A generator on a mower's deck slides fore and aft to tension its belt. One M8 bolt, lying along the machine's centreline 15 mm above the deck, pulls it rearward. We need the fixed point that the bolt's 13 mm hexagon head pulls against, 1,200 a year.

The deck is 4 mm steel. A hood's rear wall stands ahead of the lug, and the deck's rear edge begins to bend down 26 mm behind that wall. The lug must stand between the two. Within that space, leave the front 8 mm free, as the generator's locknut comes through the wall at full tension. The belt pulls with about 300 N. The machine shakes, and the place is wet and dusty.

The bolt pulls square to the lug's face, so the plate bends about its thin side and thickness counts most. I take 6 mm S235, laser cut and welded to the deck. At the base, 34 mm wide, 300 N at 15 mm height gives 300 × 15 / (34 × 6² / 6) = 22 MPa. That leaves ample reserve for vibration.

The plate takes only 6 mm of the 26 mm between the hood and the deck's bend, so the locknut keeps its space in front and the bolt's head has room behind.

The hole is 9 mm, a normal clearance for M8, which forgives a small error in welding. A round head of 12 mm radius surrounds it and gives the hexagon a full seat. The sides run straight from there to the wider base.

CAD program (CadQuery, mm):

```python
"""Draw lug. The bolt's axis is x, through the origin; the lug stands on the deck at z = -15."""

import math
import cadquery as cq

REAR_LEVER = 6
LEVER = 8
M8 = 9
DRAW_RISE = 15


def band(*circles):
    """The outline drawn taut round circles (x, y, r), listed anticlockwise; a negative r is a hollow corner."""
    runs = []
    for (x0, y0, r0), (x1, y1, r1) in zip(circles, circles[1:] + circles[:1]):
        a = math.atan2(y1 - y0, x1 - x0) - math.acos((r0 - r1) / math.hypot(x1 - x0, y1 - y0))
        c, s = math.cos(a), math.sin(a)
        runs.append(((x0 + r0 * c, y0 + r0 * s), (x1 + r1 * c, y1 + r1 * s)))
    outline = cq.Workplane("YZ").moveTo(*runs[0][0])
    for (start, end), following in zip(runs, runs[1:] + runs[:1]):
        outline = outline.lineTo(*end).tangentArcPoint(following[0], relative=False)
    return outline.close()


def lever(outline, holes, t=LEVER):
    """A flat lever across x, with holes (y, z, diameter)."""
    for y, z, d in holes:
        outline = outline.moveTo(y, z).circle(d / 2)
    return outline.extrude(t / 2, both=True)


height = DRAW_RISE
base = 34
r = 12
hole = M8
t = REAR_LEVER

result = lever(band((-base / 2 + 1, 1 - height, 1), (base / 2 - 1, 1 - height, 1), (0, 0, r)), [(0, 0, hole)], t)
```
